- Carries two spray tanks, one on each side, and a pump and strainer between them, under an unmanned helicopter.
- Datum: x forward from the rotor axis, y left from the centre, z up from the rails' axes.
- Rails: two 16 mm tubes along x at y = ±97, with M4 cross holes at x = ±55.
- Tanks hang outside the rails on M6 studs that point inwards, at x = ±85, z = -28 and 50. They are moulded, so studs may stray 1 mm along x. Each full tank weighs 5.6 kg, centred about 62 mm outside its mounting face.
- Pump hangs with its top at z = -50: M3 at x = -64 and -8, y = ±20. Strainer likewise: M3 at x = 82, y = ±10. Together 0.36 kg.
- Load: 4 g on landing.
- Spray and wash water; 150 a year.

Both tanks try to swing in at the bottom and out at the top. A U of one sheet lets their lower thrusts cancel through the base, which also carries pump and strainer. It is laser-cut and folded twice, from 5052, which bends at a 2.5 mm inside radius without cracking and resists the spray.

At 4 g a tank's moment is 220 x 62 = 13.6 N m, so its upper studs pull 175 N. Fifty millimetres lower, at the rail, the wall sees 8.8 N m on 115 mm of net width. At 2 mm thick that is 115 MPa, against a yield of about 190. At 1.5 mm it would be 204 MPa.

The walls stand 214 mm apart outside, flat against the rails, 204 mm long and 114 mm high. Stud holes are 10 x 7.5 mm slots for the moulded tanks' tolerance. Windows in walls and base save about 120 g.

The part in CadQuery (millimetres):

```python
"""Tank saddle. Its z = 0 is the underside of the base, 50 mm below the rails' axes.

The heights among the sizes below count from the ground; the rails' axes lie at HOOP_Z.
"""

import cadquery as cq

CLEAR = {3: 3.4, 4: 4.5, 6: 6.6}  # ISO 273, medium
TUBE_D = 16
HOOP_Z = 312
RAIL_Y, RAIL_BOLTS = 97, (-55, 55)  # rails that carry the tanks
SADDLE_L, SADDLE_Z, SADDLE_TOP, SADDLE_T, SADDLE_BEND = 204, 262, 376, 2, 2.5
SADDLE_Y = RAIL_Y + TUBE_D / 2 + SADDLE_T
TANK_STUDS = [(x, z) for x in (-85, 85) for z in (284, 362)]
PUMP_X, PUMP_SCREWS, STRAINER_X, STRAINER_SCREWS = -36, [(x, y) for x in (-28, 28) for y in (-20, 20)], 82, [(0, -10), (0, 10)]


def saddle_wall_holes():
    holes = (
        cq.Workplane("XZ")
        .pushPoints([(x, z - SADDLE_Z) for x, z in TANK_STUDS])
        .slot2D(10, 7.5)
        .pushPoints([(x, HOOP_Z - SADDLE_Z) for x in RAIL_BOLTS])
        .circle(CLEAR[4] / 2)
        .extrude(SADDLE_Y, both=True)
    )
    window = (
        cq.Workplane("XY", origin=(0, 0, (SADDLE_TOP - SADDLE_Z) / 2))
        .box(80, 2 * SADDLE_Y, 80)
        .edges("|Y")
        .fillet(15)
    )
    return holes.union(window)


def saddle_base_holes():
    holes = (
        cq.Workplane("XY")
        .pushPoints([(PUMP_X + x, y) for x, y in PUMP_SCREWS] + [(STRAINER_X + x, y) for x, y in STRAINER_SCREWS])
        .circle(CLEAR[3] / 2)
        .extrude(SADDLE_T)
    )
    windows = (
        cq.Workplane("XY")
        .pushPoints([(0, 66), (0, -66)])
        .rect(120, 44)
        .extrude(SADDLE_T)
        .edges("|Z")
        .fillet(20)
    )
    return holes.union(windows)


inside = (
    cq.Workplane("XY", origin=(0, 0, SADDLE_T))
    .box(SADDLE_L, 2 * (SADDLE_Y - SADDLE_T), SADDLE_TOP - SADDLE_Z, centered=(True, True, False))
    .edges("|X and <Z")
    .fillet(SADDLE_BEND)
)

saddle = (
    cq.Workplane("XY")
    .box(SADDLE_L, 2 * SADDLE_Y, SADDLE_TOP - SADDLE_Z, centered=(True, True, False))
    .edges("|X and <Z")
    .fillet(SADDLE_BEND + SADDLE_T)
    .cut(inside)
    .cut(saddle_wall_holes())
    .cut(saddle_base_holes())
)

result = saddle
```
